- Half of a starting resistor (about 2.6 milliohms; 700 A for 0.1 s a start) and also its thermal cut-out: when the solder at its free end melts at 221 °C, that end must jump at least 1.5 mm clear by itself.
- Datum: a pip 3.2 mm in diameter and 1.4 mm high on a copper bar's flat top, which reaches 14.5 mm to the left. The foot is welded there.
- The solder joint lies on top of a fixed strip, 11 mm wide, 12.5 mm above the bar. That strip's end is 38.5 mm left of the pip, and it runs on to the left.
- Between the two, from 18.5 mm left, lies a second bar at the same level, with a 1.4 mm strip on it. Stay 2 mm above both.
- A plastic ceiling is 17.5 mm above the bar.
- 200,000 a year; air of up to 105 °C.

The cut-out needs a spring and the resistor needs a strip, so one piece does both. Manganin of 11 x 1.4 mm gives the resistance in about 96 mm from the foot to the middle of the lap: 96 x 0.43 / 15.4 = 2.7 milliohms, a little less with its tin coat.

From the foot the strip steps up by 5.1 mm, which carries it 3.7 mm clear over the strip on the second bar. It then folds back twice, with 2.3 mm between runs, and the last run reaches left over the fixed strip for a lap of 5 x 11 mm.

The foot is bent 3.5° further than it sits when soldered. The free end is about 36 mm from that bend, so on release it rises 36 x tan 3.5° = 2.2 mm and stops 1.4 mm short of the ceiling. The piece is pierced and folded from coil of its own width, and a 3.4 mm hole locates it on the pip.

The part in CadQuery (millimetres):

```python
"""Sprung resistor, drawn as it sits when soldered, without the foot's extra 3.5 degrees.

The bar's top is the plane x = 19, with the pip's axis at y = 73.5, z = 1.8; up from the bar is -x, and left is -y.
"""

import cadquery as cq

BAR_X0 = 19
STRIP_W, STRIP_T, STRIP_Z, FOLD_R = 11, 1.4, 1.8, 1.85
SPRUNG_PATH = 79, [11.3, STRIP_T, 23, 23, 34]
CABLE_PIP_Y = 73.5
PIP_HOLE = 3.4

start, (lead, step, down, up, tail) = SPRUNG_PATH
inner, outer = FOLD_R - STRIP_T / 2, FOLD_R + STRIP_T / 2

strip = (
    cq.Workplane("XY", origin=(0, 0, STRIP_Z))
    .moveTo(BAR_X0, start)
    # down one side of the strip
    .vLine(-lead)
    .tangentArcPoint((-outer, -outer))
    .hLine(-step)
    .tangentArcPoint((-inner, -inner))
    .vLine(-down)
    .tangentArcPoint((-2 * outer, 0))
    .vLine(up)
    .tangentArcPoint((-2 * inner, 0))
    .vLine(-tail)
    # and back along the other
    .hLine(-STRIP_T)
    .vLine(tail)
    .tangentArcPoint((2 * outer, 0))
    .vLine(-up)
    .tangentArcPoint((2 * inner, 0))
    .vLine(down)
    .tangentArcPoint((outer, outer))
    .hLine(step)
    .tangentArcPoint((inner, inner))
    .vLine(lead)
    .close()
    .extrude(STRIP_W / 2, both=True)
)

pip_hole = (
    cq.Workplane("YZ", origin=(BAR_X0, CABLE_PIP_Y, STRIP_Z))
    .circle(PIP_HOLE / 2)
    .extrude(-STRIP_T)
)

result = strip.cut(pip_hole)
```
